Above the window at the front and above the doors at the rear, the cabinet needs a closed band up to the roof. Two per cell, 120 a year, and one drawing should serve both.

Datum: the middle of the band's lower outer edge.
- Steel posts stand at each side, 1,550 mm apart. Their tops are 328 mm up, and a frame tube up there lies 1.9 mm behind the band's face.
- A ceiling sheet must rest near the lower edge. It begins 32 mm behind the face and wants about 10 mm of lap. It is 1.9 mm thick, is welded to the band and hangs from the frame's beams.
- At the rear, two door locks hang below, centred 80 mm to each side and 27 mm behind the face. Each has M4 screws 40 mm to either side of its centre and a 3 mm cable going up there. Each holds 500 N of outward pull, 15 mm below the band's edge.

Painted with the frame, indoors.

One folded sheet can be the face, the ceiling's seat and the locks' mounting. The tube behind leaves 1.9 mm, so that is the thickness, in DC01, which folds and welds well.

The blank is laser-cut with all its holes. The lower edge is folded inward to a lip that reaches 42 mm behind the face, which gives the ceiling its 10 mm of lap and puts the locks on flat metal. The lip alone can't hold their 500 N each: with both pulled, 500 N x 695 mm bends it with 348 N m, which is 620 MPa on its 559 mm³, and DC01 may yield at 140 MPa. So the ceiling must be welded to the lip, with welds on both sides of each lock; it then carries the pull to the frame's beams. The pull lies 15 mm below the lip and also twists it with 7.5 N m. Over a lock's length of 100 mm that is 125 MPa, which the sheet bears.

M4 would find fewer than three turns in this sheet, so each lock screw gets a 5.4 mm hole for a pressed-in nut. An 8 mm hole between them passes the cable. The front band has the same holes and doesn't use them.

At each end of the lip a 20 mm wide tab is turned up, so that the lip can be welded flat against the post.

The part in build123d (millimetres):

```python
"""Long fascia."""

from functools import cache
from build123d import *

SHEET = 1.9
CLINCH_HOLE = 5.4
WIDTH = 1750
HEIGHT = 2400
POST = 100
LONG = WIDTH - 2 * POST
POST_TOP = HEIGHT - SHEET
FASCIA_Z = 2070
FASCIA_LIP = 42
ELBOW_NOTCH = 180, 22  # in the shorter band at the cell's left, not in this one: wide, deep
WELD_TAB = 20, 25, 17  # at each end of a fascia's lip: width, height, middle
ROBOT_Y = -90
DOOR_BAR = (30, 15)
CATCH, CATCH_X, CATCH_SCREW, CATCH_CABLE, STRIKE = (100, 20, 25), 80, 40, 8, (70, 22, 2)  # guard locks, at top and bottom of each door
UPPER_CATCH_XS = (-CATCH_X, (ELBOW_NOTCH[0] + CATCH[0]) / 2 - ROBOT_Y), (-CATCH_X, CATCH_X)  # the locks' middles: on the shorter band at the left, then on this one
CATCH_IN = DOOR_BAR[1] + STRIKE[2] + CATCH[1] / 2
DOWN = (Align.CENTER, Align.CENTER, Align.MAX)
SIDES = (-1, 1)


def spot(at, way, x=None):
    """A place at a point, with its z along way."""
    return Location(Plane(at, x_dir=x, z_dir=way))


def both(half):
    return -half, half


def hole(d, places, depth):
    """Plain holes, down from each place."""
    with Locations(*places):
        Cylinder(d / 2, depth, align=DOWN, mode=Mode.SUBTRACT)


def fold(edge, length, angle, thick, radius):
    """Bends a sheet at an edge, inward if the angle is positive, and gives the plane on which the flange begins.
    The edge's plane lies on the outer face, with x along the edge and y away from the sheet."""
    pivot = Axis(edge.from_local_coords((0, 0, -thick - radius if angle > 0 else radius)), edge.x_dir * (-1 if angle > 0 else 1))
    with BuildSketch() as cut:
        Rectangle(length, thick, align=(Align.CENTER, Align.MAX))
    revolve(edge * (Plane.XZ * cut.sketch), pivot, abs(angle))
    start = Vertex(edge.origin).rotate(pivot, abs(angle))
    return Plane(Vector(start), edge.x_dir, edge.z_dir.rotate(Axis((0, 0, 0), pivot.direction), abs(angle)))


def leaf(plane, corners, thick):
    """A flat part of a folded sheet."""
    with BuildSketch() as outline:
        Polygon(*corners, align=None)
    extrude(plane * outline.sketch, amount=thick, dir=-plane.z_dir)


def flange(edge, length, reach, thick, angle=90):
    """A square flange, bent at a radius of one thickness, with reach of flat beyond the bend. Gives its free edge."""
    root = fold(edge, length, angle, thick, thick)
    leaf(root, [(-length / 2, 0), (length / 2, 0), (length / 2, reach), (-length / 2, reach)], thick)
    return root.shift_origin(root.from_local_coords((0, reach, 0)))


def rim(turn, distance, middle=(0, 0, 0)):
    """The edge of a flat piece that lies at a distance from its middle: turn 0 is +y, 90 is -x."""
    return Plane(Pos(*middle) * Rot(0, 0, turn) * Pos(0, distance))


def fascia(length, catches):
    """Origin: the middle of the lower outer edge; y points up and z out of the face."""
    with BuildPart() as sheet:
        leaf(Plane.XY, [(-length / 2, 2 * SHEET), (length / 2, 2 * SHEET), (length / 2, POST_TOP - FASCIA_Z), (-length / 2, POST_TOP - FASCIA_Z)], SHEET)
        half, reach = length / 2 - 2 * SHEET, FASCIA_LIP - 2 * SHEET
        lip = fold(rim(180, -2 * SHEET), 2 * half, 90, SHEET, SHEET)
        leaf(lip, [(-half, 0), (half, 0), (half, reach), (-half, reach)], SHEET)
        for s in SIDES:
            flange(Plane(lip.location * rim(90 * s, half, (0, WELD_TAB[2])).location), *WELD_TAB[:2], SHEET)
        hole(CLINCH_HOLE, [spot((x + s, 0, -CATCH_IN), (0, -1, 0)) for x in catches for s in both(CATCH_SCREW)], SHEET)
        hole(CATCH_CABLE, [spot((x, 0, -CATCH_IN), (0, -1, 0)) for x in catches], SHEET)
    return sheet.part


@cache
def make_long_fascia():
    return fascia(LONG, UPPER_CATCH_XS[1])


result = make_long_fascia()
```
